Bottom of the welded steel stand under a camera robot arm. The stand may work without floor anchors, so it needs weight low down.

Datum: the stand's middle, x lengthwise.
- Close the stand between end plates with inner faces at x = ±490 mm and side plates with inner faces at y = ±386 mm. All are 6 mm mild steel and are welded to this part.
- Two upright ribs, 330 mm wide, stand on it at y = ±200 mm. Each may push or pull with 6 kN.
- Add at least 100 kg.
- Up to 25 mm of height is free.
- Rain and condensation must get out, through two bought breather drains with M20×1.5 threads 15 mm long, near opposite corners and fitted from below.
- 40 a year.

The weight settles the thickness. The opening is 980 by 772 mm, and in steel 20 mm gives 98 × 77.2 × 2 cm × 7.85 g/cm³ = 119 kg. At the shell's 6 mm it would be 36 kg, and ballast would have to be bolted in.

S235 welds to the neighbours without preparation. The plate is laser cut to the full opening with 3 mm corners, so it also squares up the stand in the welding jig.

The drains sit at (−440, 300) and (440, −300), close to two opposite corners, so one of them is near the low side when the floor slopes lengthwise or across. The plate is thick enough to be tapped directly: the 15 mm thread finds full engagement, with no welded bosses. The threads are masked when the finished stand is powder coated.

CAD program (CadQuery, mm):

```python
"""Floor plate."""

import cadquery as cq

FLOOR_T, FLOOR_DRAINS, DRAIN_THREAD = 20, [(-440, -300), (440, 300)], (20, 1.5)  # a heavy floor keeps the rig down, and two breather drains keep it dry
BELT_Y = 386
APRON_X = 490

underside = cq.Plane(origin=(0, 0, 0), xDir=(1, 0, 0), normal=(0, 0, -1))

plate = (
    cq.Workplane("XY")
    .box(2 * APRON_X, 2 * BELT_Y, FLOOR_T, centered=(True, True, False))
    .edges("|Z")
    .fillet(3)
    .copyWorkplane(cq.Workplane(underside))
    .pushPoints(FLOOR_DRAINS)
    .hole(DRAIN_THREAD[0])
)

result = plate
```
